A thin plastic cap on a robot's column is held at its crown by one M3 screw from above, and this piece gives that screw something to hold. Measured from the screw's axis and from the top of a metal plate below, the cap's inner face is 72 mm up and rises toward the rear by 3°. The plate has M4 threads on the centre line, 34 and 50 mm behind the axis. Two screw heads of 8.5 mm diameter stand 13.5 mm to either side of that line, 43 mm behind. Only knocks on the cap load it, taken as 20 N up or down; 150 are needed a year.

The threads lie well behind the crown screw, so the piece is a Z: a foot on the plate, an upright 21 mm behind the screw's axis, and a flange that reaches forward under the cap. It is laser-cut from 1.9 mm aluminium sheet, bent and drilled.

The two screw heads set the width. At 14 mm the foot passes between them with about 2 mm free on each side. The flange tilts by the cap's 3° and stops 0.2 mm below it, so the screw hardly bends the cap as it closes the gap.

Sheet of 1.9 mm would give M3 fewer than four turns, so a 4.2 mm hole takes a pressed-in nut. An upward knock of 20 N gives 0.68 N m at the first foot hole, or about 120 MPa, against some 190 MPa of yield.

The model, in FreeCAD:

```python
"""Head stay."""

import math
import FreeCAD as App
import Part
from FreeCAD import Vector

T19 = 1.9
T48 = 4.76
T64 = 6.35
CLEAR = {3: 3.4, 4: 4.5, 5: 5.5, 6: 6.6, 8: 9}
CLINCH = {3: (4.2, 6.3, 1.5), 4: (5.4, 7.9, 2), 6: (8.7, 11, 4)}  # shank, body, height
SEAM = 0.1
LOWER_Z = 118
LOWER_TOP = LOWER_Z + T48
COLUMN_REAR = 116
HEAD_TOP = 1276
HEAD_WALL = 2
HEAD_DRAFT = 3
CROWN_SCREW_Y = 40
BEAM_L = 1069
BEAM_TOP = LOWER_TOP + BEAM_L


def tan(degrees):
    return math.tan(math.radians(degrees))


def pos(x, y, z):
    return App.Placement(Vector(x, y, z), App.Rotation())


STAY_AT = pos(0, CROWN_SCREW_Y, BEAM_TOP + T64)
CROWN_SCREW = App.Placement(
    Vector(0, COLUMN_REAR, HEAD_TOP), App.Rotation(Vector(1, 0, 0), HEAD_DRAFT)
) * pos(0, CROWN_SCREW_Y - COLUMN_REAR, SEAM / 2)
STAY_SCREWS = [STAY_AT * pos(x, y, T19) for x, y in [(0, 34), (0, 50)]]


def drill(piece, places, d, depth, frame):
    """Holes under these places, in a piece that stands at frame."""
    for p in places:
        hole = Part.makeCylinder(d / 2, depth + 0.5, Vector(0, 0, -depth))
        piece = piece.cut(hole.transformed((frame.inverse() * p).toMatrix()))
    return piece


def fold(points, t, r, width):
    """A bent strip with its section in YZ, as wide to either side of it: the points run along one face with the metal on their left; r is the inside radius."""
    near = [Vector(0, y, z) for y, z in points]
    ways = [(b - a).normalize() for a, b in zip(near, near[1:])]
    lefts = [Vector(0, -w.z, w.y) for w in ways]
    far = [p + (m + n) * (t / (1 + m.dot(n))) for p, m, n in zip(near, [lefts[0], *lefts], [*lefts, lefts[-1]])]
    section = Part.Face(Part.makePolygon(near + far[::-1] + near[:1]))
    section.translate(Vector(-width / 2, 0, 0))
    strip = section.extrude(Vector(width, 0, 0))
    for k in range(1, len(near) - 1):
        inward = ways[k - 1].cross(ways[k]).x > 0
        for corner, radius in ((near[k], r + t * inward), (far[k], r + t * (not inward))):
            edges = [e for e in strip.Edges if (e.CenterOfMass - corner).Length < 0.001]
            strip = strip.makeFillet(radius, edges)
    return strip


def seat(y):
    under_head = STAY_AT.inverse() * CROWN_SCREW * pos(0, 0, -HEAD_WALL - 0.2 - SEAM / 2)
    return under_head.Base.z + y * tan(HEAD_DRAFT)


stay = fold([(58, T19), (21, T19), (21, seat(21)), (-8, seat(-8))], T19, 2, 14)
stay = drill(stay, STAY_SCREWS, CLEAR[4], T19, STAY_AT)
stay = drill(stay, [CROWN_SCREW], CLINCH[3][0], 5, STAY_AT)

result = stay
Part.show(result)
```
